- Job: turn a six-way rotary switch, in steps of 30°, and show the chosen step at a glance.
- Datum: front face of the control panel, on the switch's axis.
- Shaft: 6 mm across, ending 9.5 mm above the face. A flat, 5.5 mm across, runs from 4 to 9.5 mm. It faces away from the chosen mark.
- Panel nut round the shaft: 11 mm across flats, 2 mm high; the threaded bush ends at 2.2 mm.
- Six scale marks begin 11.5 mm from the axis.
- Detent torque: about 60 mN m, with wet or floury fingers.
- It may stand 20 mm out from the panel, and has to come off for service.
- One machine a year, with one such knob.

60 mN m is too much for wet fingertips on a small round knob, so this one has a bar to grip. Finger and thumb press on opposite sides, about 12 mm apart along its 20 mm length, so they need only about 5 N each.

It is turned from aluminium 6061-T6, 20 mm across and 16 mm high, and two scoops are then milled away. They leave a grip 8 mm wide on a disc 5 mm thick, with R4 at the roots. The disc ends 1.5 mm short of the scale. Left as cut, the grip's long edges and the disc's rim would be sharp, just where wet fingers press, so they have a 0.3 mm chamfer. From the rim it runs on up the corners of the grip's ends.

The knob sits 1 mm above the panel and looks closed at its rim. A recess 15 mm across and 2 mm deep takes the nut's corners, 12.7 mm across, and clears the bush by 0.8 mm.

The 6 mm bore ends 1 mm beyond the shaft. It leaves 1 mm of metal on each side of the grip at its upper end. The M3 set screw therefore enters through the grip's end, where metal is thick. An index line runs over the top and down the other end.

CAD program (build123d, mm):

```python
"""Selector knob. z = 0 is its underside, 1 mm in front of the panel's face; z points away from the panel."""

import math
from build123d import *

SHAFT_D = 6
MARK_W = 1
MARK_DEEP = 0.3
DIAL_D = 20
DIAL_H = 16
DIAL_DISC = 5
GRIP_W = 8
GRIP_R = 4
DIAL_EDGE = 1
DIAL_RECESS = (15, 2)
DIAL_DEEP = 9.5
DIAL_SCREW_Z = 5
DIAL_MARK = (4, 12)
DIAL_END_MARK = (7, 17)
BREAK, REAM_STOCK, REAM_RUN, DRILL_POINT = 0.3, 0.2, 0.5, 140  # lead-ins, and the drilled hole ahead of a reamer
CUT = Mode.SUBTRACT


def both(half):
    return -half, half


def rod(d, z0, z1, mode=Mode.ADD):
    with Locations((0, 0, (z0 + z1) / 2)):
        Cylinder(d / 2, abs(z1 - z0), mode=mode)


def across(sketch, y0, y1, mode=Mode.ADD):
    """Extrudes a side view from y0 to y1."""
    extrude(Plane.XZ.offset(-y0) * sketch, amount=abs(y1 - y0), dir=(0, y1 - y0, 0), mode=mode)


def rise(sketch, z0, z1, mode=Mode.ADD):
    """Extrudes a plan from z0 to z1."""
    extrude(Plane.XY.offset(z0) * sketch, amount=abs(z1 - z0), dir=(0, 0, z1 - z0), mode=mode)


def turned(*points, mode=Mode.ADD):
    """Revolves a half section (radius, z) about z."""
    revolve(Plane.XZ * outline(*points), Axis.Z, mode=mode)


def pilot(d, depth):
    """Diameter, depth and point of the drilled hole ahead of a reamer."""
    drill = round(d - REAM_STOCK, 2)
    return drill, depth + REAM_RUN, depth + REAM_RUN + drill / 2 / math.tan(math.radians(DRILL_POINT / 2))


def reamed(d, depth, mouth=0.0):
    """A blind hole up from z = mouth, with its lead-in and the drill's point."""
    drill, deep, tip = pilot(d, depth)
    turned((0, mouth), (d / 2 + BREAK, mouth), (d / 2, mouth + BREAK), (d / 2, depth), (drill / 2, depth), (drill / 2, deep), (0, tip), mode=CUT)


def index_line(ends, top):
    rise(slot(ends[1] - ends[0] + MARK_W, MARK_W, (0, sum(ends) / 2), 90), top - MARK_DEEP, top, CUT)


def outline(*points):
    with BuildSketch() as sketch:
        with BuildLine():
            Polyline(*points, close=True)
        make_face()
    return sketch.sketch


def pad(w, h, r, at=(0, 0)):
    with BuildSketch() as sketch:
        with Locations(at):
            RectangleRounded(w, h, r)
    return sketch.sketch


def disc(d, at=(0, 0)):
    with BuildSketch() as sketch:
        with Locations(at):
            Circle(d / 2)
    return sketch.sketch


def slot(long, wide, at=(0, 0), angle=0):
    with BuildSketch() as sketch:
        with Locations(at):
            SlotOverall(long, wide, rotation=angle)
    return sketch.sketch


with BuildPart() as knob:
    rod(DIAL_D, 0, DIAL_H)
    chamfer(knob.edges().group_by(Axis.Z)[-1], DIAL_EDGE)
    for s in (1, -1):  # a finger scoop on each side of the grip
        across(pad(DIAL_D, DIAL_H, GRIP_R, (s * (GRIP_W + DIAL_D) / 2, DIAL_DISC + DIAL_H / 2)), *both(DIAL_D), CUT)
    # the grip's long edges, then the disc's rim, from which the chamfer runs on up the grip's ends
    chamfer(knob.edges().filter_by(Axis.Y).group_by(Axis.Z)[-1], BREAK)
    chamfer(knob.edges().filter_by(GeomType.CIRCLE).filter_by(lambda e: e.center().Z < DIAL_DISC + BREAK), BREAK)
    index_line(DIAL_MARK, DIAL_H)
    across(slot(DIAL_END_MARK[1] - DIAL_END_MARK[0] + MARK_W, MARK_W, (0, sum(DIAL_END_MARK) / 2), 90), DIAL_D / 2 - MARK_DEEP, DIAL_D / 2, CUT)
    # room for the panel nut, bore for a 6 mm flatted shaft, set screw
    rod(DIAL_RECESS[0], 0, DIAL_RECESS[1], CUT)
    reamed(SHAFT_D, DIAL_DEEP, DIAL_RECESS[1])
    across(disc(3, (0, DIAL_SCREW_Z)), -DIAL_D / 2, 0, CUT)

result = knob.part
```
